A steriliser's pressure vessel hangs in its cabinet from two level rails, one on each side. Each rail spans 724.5 mm between the facing surfaces of a front and a rear upright, both of 2 mm stainless sheet. The front upright ends 10 mm below the rail's top, so the weld there holds the lower 20 mm of the rail's end. The vessel's flat carrier plate lies on top and is held by two M8 bolts, 133 and 458 mm from the front end. Each bolt has a loose tubular spacer, 14 mm across and 30 mm long, pushed in from below to take the clamping force.

The worst load is 700 N downward at the rear bolt, with the lid shut and its springs stretched. There is 20 mm of room inboard of the bolt line and 20 mm outboard, where the side panel's top lip reaches in. The place is warm and sometimes damp. The shop needs 600 a year.

The rail is a beam with one concentrated load, and its ends must weld to thin stainless uprights. Square 304 tube, 30 × 30 × 2 mm, suits both, and needs only sawing to length and drilling.

With 700 N at the rear bolt the moment is 700 × 266.5 × 458 / 724.5 = 118 N m. The holes leave a section modulus of about 1,130 mm³ there, so the stress is about 105 MPa, half the yield of 304. Welded ends will lower it.

The upper wall has 9 mm holes for the bolts. The lower wall has 14.5 mm holes, so that the spacers pass through and bear under the upper wall. The bolts then clamp one wall against the carrier and cannot crush the tube. The tube reaches 15 mm to each side of the bolt line, inside the room given.

The model, in OpenSCAD:

```openscad
// Rail. It lies along y with its middle at the origin, its front end toward -y and its top toward +z.
// FRONT, REAR and RAIL_BOLTS are measured along y from the vessel's axis.

$fn = 96;

FRONT = -225;
REAR = 505;
SKIN = 1.5;
BACK = REAR - SKIN;
UPRIGHT_T = 2;
BOX = 30;
BOX_WALL = 2;
BOX_CORNER = 4;
RAIL_BOLTS = [-90, 235];
RAIL_SLEEVE = 14;
RAIL_LENGTH = BACK - FRONT - 2 * UPRIGHT_T;
MID_Y = (FRONT + BACK) / 2;

// Cuts holes that are centred on the places.
module bore(d, places, length = 30) {
    for (p = places)
        translate(p)
            cylinder(d = d, h = length, center = true);
}

module rounded_square(size, r) {
    offset(r = r)
        square(size - 2 * r, center = true);
}

module box_tube(length) {
    rotate([90, 0, 0])
        linear_extrude(height = length, center = true)
            difference() {
                rounded_square(BOX, BOX_CORNER);
                rounded_square(BOX - 2 * BOX_WALL, BOX_CORNER - BOX_WALL);
            }
}

difference() {
    box_tube(RAIL_LENGTH);
    bore(9, [for (y = RAIL_BOLTS) [0, y - MID_Y, BOX / 2]], length = 10);
    bore(RAIL_SLEEVE + 0.5, [for (y = RAIL_BOLTS) [0, y - MID_Y, -BOX / 2]], length = 10);
}
```
